Please design the sole plate of a prosthetic foot; we need 6,000 a year. It carries the user from heel to toe. Datum: the shin axis, at the level of the ball's sole.

- Toe load: 1,200 N up at 139 mm ahead in every step, 3,360 N once.
- Above, 52.5 mm ahead: a rubber bearing, with a foot of about 34 × 17 mm, pushes down with 2.7 kN (7.5 kN once). A 13 mm strap encircles the plate here.
- Heel cushion: sits at height 33.5 mm, from 21 mm ahead to 27 mm behind, with two 3.4 mm pegs 11.8 mm ahead and 2.8 mm behind.
- Webbing, 13 mm wide and 11.1 mm deep as a loop, passes through 18.8 mm behind. It pulls a 6 × 24 mm cross pin up against the underside, at height 25.6 mm, with 1.5 kN (4.1 kN once).
- A foam column, 11.4 mm across at its foot and 14.4 mm at its lowest ribs, which sink in as it is squeezed, lands 37.6 mm behind, 5.9 mm below the cushion's level. A 3 mm hex key must pass up through the plate into it.

The shell leaves room from 165 mm ahead to 55 mm behind. Expect sweat.

Bending governs: the toe load has a lever of 86.5 mm to the bearing, so 3,360 N makes up to 291 N·m. The estimated peak is 370 MPa, above the yield of 6061 but below that of 7075-T6. Forging gives the changing thickness without milling most of a block away, and anodising protects it from sweat.

The plate grows from about 3 mm at the tip to 14.5 mm near the bearing, then levels off at 7.9 mm in the heel. A tapered trough underneath leaves two rails and runs out gently at both ends. The stretched lower edge has a 1.5 mm radius.

The webbing's window flares upward, so the loop can lean. The cross pin lies in a half-round bed and bears on about 4 mm at each end: 4,120/(2 × 3.8 × 6) = 90 MPa at worst. A cup guides the column; its flat floor is about 11.5 mm across inside a 2 mm corner radius, with a 5 mm key hole through it. Two 3.4 mm holes locate the cushion.

The model, in FreeCAD:

```python
"""Plate."""

import math
import FreeCAD as App
import Part
from FreeCAD import Vector

PLATE_OUTLINE = [(-159.2, 0), (-157.3, 6.3), (-150, 14.2), (-133, 21.5), (-112, 23.8), (-96, 22.8), (-81, 20.2), (-68, 18.3), (-54, 17.8),
                 (-40, 18.6), (-22, 20.5), (-8, 21.1), (10, 20), (23, 18), (39, 14.8), (46.5, 9.8), (48.8, 0)]  # x, half width
PLATE_TOP = [(-175, 15.7), (-160, 15.5), (-145, 15.5), (-130, 15.9), (-110, 17.2), (-96, 18.9), (-82, 21.6), (-70, 25), (-60, 28.1), (-46, 31.4), (-30, 33), (-12, 33.5)]
PLATE_BOTTOM = [(-175, 12.9), (-150, 12), (-136, 11.2), (-110, 10.1), (-96, 9.7), (-82, 9.9), (-70, 11.4), (-58, 14.1), (-43, 17.8), (-22, 22.5), (-2, 25), (18, 25.6)]
DECK_Z, SOLE_Z, PLATE_END = PLATE_TOP[-1][1], PLATE_BOTTOM[-1][1], 65  # both faces run level into the heel
PLATE_EDGE_R, PLATE_UNDER_R, PLATE_DRAFT, PLATE_OUTLINE_Z = 0.8, 1.5, 3, 28
TROUGH_ROWS = [(4, 8.6), (5, 13.4), (6.6, 16.2), (6.8, 18.6), (5.6, 21), (4.4, 24.2), (5.2, 27), (7, 29.3), (8.4, 30), (9.6, 29.6), (9.6, 23.4)]
TROUGH_X, TROUGH_STEP, TROUGH_R = -116, 12, 2.5
PIVOT = (-52.5, 0, 32.4)
BEARING_TILT = 6.5
BEARING_FOOT = (35, 18)
BEARING_SEAT = 1.2
LAP_GAP = 0.04
FORGE_DRAFT, FORGE_R = 7, 2
CELL_X = -4.5
CELL_PITCH = 14.5
KEY_D = 3.4
BAND_X = 18
BAND_W = 13
BAND_T = 1.5
BAND_EYE_PLAY, BAND_PLAY, BAND_SWAY = 0.3, 0.8, 2  # round the pins, beside the band, and where it leans with tilt and twist
BAND_MOUTH = 1
PIN_D = 6
PIN_PLAY = 0.1
PIN_LOWER_L, PIN_LOWER_Z = 24, SOLE_Z
SET_X = 37.6
KEY_HOLE_D = 5
CUP_D, CUP_DEPTH = 15, 5.9  # it guides the column's foot, and has room for the ribs that sink into it
BEARING_PLACE = App.Placement(Vector(*PIVOT), App.Rotation(Vector(0, 1, 0), -BEARING_TILT))
BAND_R = PIN_D / 2 + BAND_EYE_PLAY
BAND_ROOM_L, BAND_ROOM_X = 2 * BAND_R + 3 * BAND_T + 2 * BAND_PLAY, BAND_X + (BAND_T + LAP_GAP) / 2
BAND_ROOM, BAND_SLOT = (BAND_ROOM_L, BAND_W + 2 * BAND_SWAY), (BAND_ROOM_L, BAND_W + 2 * BAND_PLAY)
CUP_Z = DECK_Z - CUP_DEPTH


def tan(degrees):
    return math.tan(math.radians(degrees))


def both_sides(half):
    """A whole outline, counterclockwise from its rear end, from its half."""
    return [*half[::-1], *((x, -y) for x, y in half[1:-1])]


def clamped_spline(points, steps, tangent):
    """A cubic spline through points, with these parameter steps and the same tangent at both ends."""
    last = len(steps)
    slopes = [(b - a) * (1 / h) for a, b, h in zip(points, points[1:], steps)]
    speeds = [tangent, *slopes[1:], tangent]
    for _ in range(60):  # each sweep at least halves what is left of the jumps in curvature
        for k in range(1, last):
            before, after = steps[k - 1], steps[k]
            speeds[k] = ((slopes[k - 1] * 3 - speeds[k - 1]) * after
                         + (slopes[k] * 3 - speeds[k + 1]) * before) * (0.5 / (before + after))
    poles = [points[0], points[0] + speeds[0] * (steps[0] / 3)]
    for k in range(1, last):
        a = points[k] + speeds[k] * (steps[k] / 3)
        b = points[k + 1] - speeds[k + 1] * (steps[k] / 3)
        poles.append(a - (b - a) * (steps[k - 1] / steps[k]))
    poles += [points[-1] - speeds[-1] * (steps[-1] / 3), points[-1]]
    knots = [float(sum(steps[:k])) for k in range(last + 1)]
    curve = Part.BSplineCurve()
    curve.buildFromPolesMultsKnots(poles, [4] + [1] * (last - 1) + [4], knots, False, 3)
    return curve


def ring(points, z, grow=0.0):
    """A closed outline at height z through counterclockwise points, moved outward by grow."""
    flat = [Vector(x, y, z) for x, y in points]
    sides = [b - a for a, b in zip(flat, flat[1:] + flat[:1])]
    out = [(a * (b.Length / a.Length) + b * (a.Length / b.Length)).cross(Vector(0, 0, 1)).normalize()
           for a, b in zip(sides[-1:] + sides, sides)]
    moved = [p + n * grow for p, n in zip(flat, out)]
    curve = clamped_spline(moved + moved[:1], [s.Length for s in sides], Vector(0, 0, 1).cross(out[0]))
    return Part.Wire([curve.toShape()])


def walled(points, *levels):
    """A solid on that outline, with straight walls between levels (z, grow)."""
    return Part.makeLoft([ring(points, *level) for level in levels], True, True)


def slab(profile, lift=0.0):
    """All that lies under a face of the plate, lifted so far."""
    points = [Vector(x, -40, z + lift) for x, z in profile]
    first, last = points[0], points[-1]
    spline = Part.BSplineCurve()
    spline.interpolate(Points=points, InitialTangent=Vector(1, 0, 0), FinalTangent=Vector(1, 0, 0))
    rest = Part.makePolygon([last, Vector(PLATE_END, -40, last.z), Vector(PLATE_END, -40, -20), Vector(first.x, -40, -20), first])
    side = Part.Wire([spline.toShape(), *rest.Edges])
    return Part.makeLoft([side, side.translated(Vector(0, 80, 0))], True, True)


def slot(length, width, z):
    r = width / 2
    c = length / 2 - r
    return Part.Wire([
        Part.LineSegment(Vector(-c, -r, z), Vector(c, -r, z)).toShape(),
        Part.Arc(Vector(c, -r, z), Vector(c + r, 0, z), Vector(c, r, z)).toShape(),
        Part.LineSegment(Vector(c, r, z), Vector(-c, r, z)).toShape(),
        Part.Arc(Vector(-c, r, z), Vector(-c - r, 0, z), Vector(-c, -r, z)).toShape(),
    ])


def rounded_rectangle(length, width, radius, z):
    x, y = length / 2 - radius, width / 2 - radius
    arcs = []
    for cx, cy, middle in ((x, y, 45), (-x, y, 135), (-x, -y, 225), (x, -y, 315)):
        angles = [math.radians(middle + turn) for turn in (-45, 0, 45)]
        arcs.append([Vector(cx + radius * math.cos(a), cy + radius * math.sin(a), z) for a in angles])
    edges = []
    for arc, following in zip(arcs, arcs[1:] + arcs[:1]):
        edges.append(Part.Arc(*arc).toShape())
        edges.append(Part.LineSegment(arc[-1], following[0]).toShape())
    return Part.Wire(edges)


def bearing_foot(play=0.0):
    depth = 14
    length, width = BEARING_FOOT[0] + 2 * play, BEARING_FOOT[1] + 2 * play
    shrink = 2 * depth * tan(10)
    foot = Part.makeLoft([slot(length, width, 0), slot(length - shrink, width - shrink, -depth)], True, True)
    foot = foot.transformed(BEARING_PLACE.toMatrix())
    return foot.cut(slab(PLATE_TOP, -BEARING_SEAT))


def trough_section(x, half, ceiling, depth):
    """A trapezoid with rounded upper corners, across the plate at x."""
    foot = half + depth * tan(FORGE_DRAFT)
    cy, cz = half - TROUGH_R * tan((90 - FORGE_DRAFT) / 2), ceiling - TROUGH_R
    angles = [math.radians(a) for a in (FORGE_DRAFT, (90 + FORGE_DRAFT) / 2, 90)]
    right = [Vector(x, cy + TROUGH_R * math.cos(a), cz + TROUGH_R * math.sin(a)) for a in angles]
    left = [Vector(x, -p.y, p.z) for p in right[::-1]]
    low_left, low_right = Vector(x, -foot, ceiling - depth), Vector(x, foot, ceiling - depth)
    return Part.Wire([
        Part.LineSegment(low_left, low_right).toShape(),
        Part.LineSegment(low_right, right[0]).toShape(),
        Part.Arc(*right).toShape(),
        Part.LineSegment(right[-1], left[0]).toShape(),
        Part.Arc(*left).toShape(),
        Part.LineSegment(left[-1], low_left).toShape(),
    ])


def trough():
    """It runs out gently at both ends."""
    depth = 16
    sections = [trough_section(TROUGH_X + k * TROUGH_STEP, half, ceiling, depth) for k, (half, ceiling) in enumerate(TROUGH_ROWS)]
    return Part.makeLoft(sections, True, False, False, 8)


def plate_sinkings():
    """The window of the rear band, which flares upward, and the cup of the heel column"""
    window = Part.makeLoft([
        rounded_rectangle(*BAND_SLOT, 1.5, SOLE_Z - 1),
        rounded_rectangle(BAND_ROOM[0] + 2 * BAND_MOUTH, BAND_ROOM[1] + 2 * BAND_MOUTH, 2.5, DECK_Z + 1),
    ], True, True)
    window.translate(Vector(BAND_ROOM_X, 0, 0))
    height = CUP_DEPTH + 1
    cup = Part.makeCone(CUP_D / 2, CUP_D / 2 + height * tan(FORGE_DRAFT), height, Vector(SET_X, 0, CUP_Z))
    cup = cup.makeFillet(FORGE_R, [e for e in cup.Edges if e.BoundBox.ZMax < CUP_Z + 0.1])
    return Part.makeCompound([window, cup])


def lower_pin_bed(length):
    """Only its upper half cuts into the plate, which takes the band's pull."""
    return Part.makeCylinder(PIN_D / 2 + PIN_PLAY, length, Vector(BAND_ROOM_X, -length / 2, PIN_LOWER_Z), Vector(0, 1, 0))


def normal_z(face):
    """How far a face looks up, at its middle."""
    u0, u1, v0, v1 = face.ParameterRange
    return face.normalAt((u0 + u1) / 2, (v0 + v1) / 2).z


def plate_forging():
    plate = walled(both_sides(PLATE_OUTLINE), *((z, (z - PLATE_OUTLINE_Z) * tan(PLATE_DRAFT)) for z in (5, 40)))
    plate = plate.common(slab(PLATE_TOP))
    plate = plate.cut(slab(PLATE_BOTTOM))
    for side, radius in ((-1, PLATE_UNDER_R), (1, PLATE_EDGE_R)):
        faces = [f for f in plate.Faces if side * normal_z(f) > 0.8]
        # the outline only, not the straight lines across where the faces run level
        plate = plate.makeFillet(radius, [e for f in faces for e in f.Edges if e.BoundBox.XLength > 0.1])
    plate = plate.cut(trough())
    plate = plate.cut(bearing_foot(0.1))
    plate = plate.cut(plate_sinkings())
    return plate.cut(lower_pin_bed(PIN_LOWER_L + 0.8)).removeSplitter()


plate = plate_forging()
plate = plate.cut(Part.makeCylinder(KEY_HOLE_D / 2, DECK_Z + 10, Vector(SET_X, 0, 0)))
for x in (CELL_X - CELL_PITCH / 2, CELL_X + CELL_PITCH / 2):  # they locate the heel module
    plate = plate.cut(Part.makeCylinder(KEY_D / 2, DECK_Z + 10, Vector(x, 0, 0)))

result = plate
Part.show(result)
```
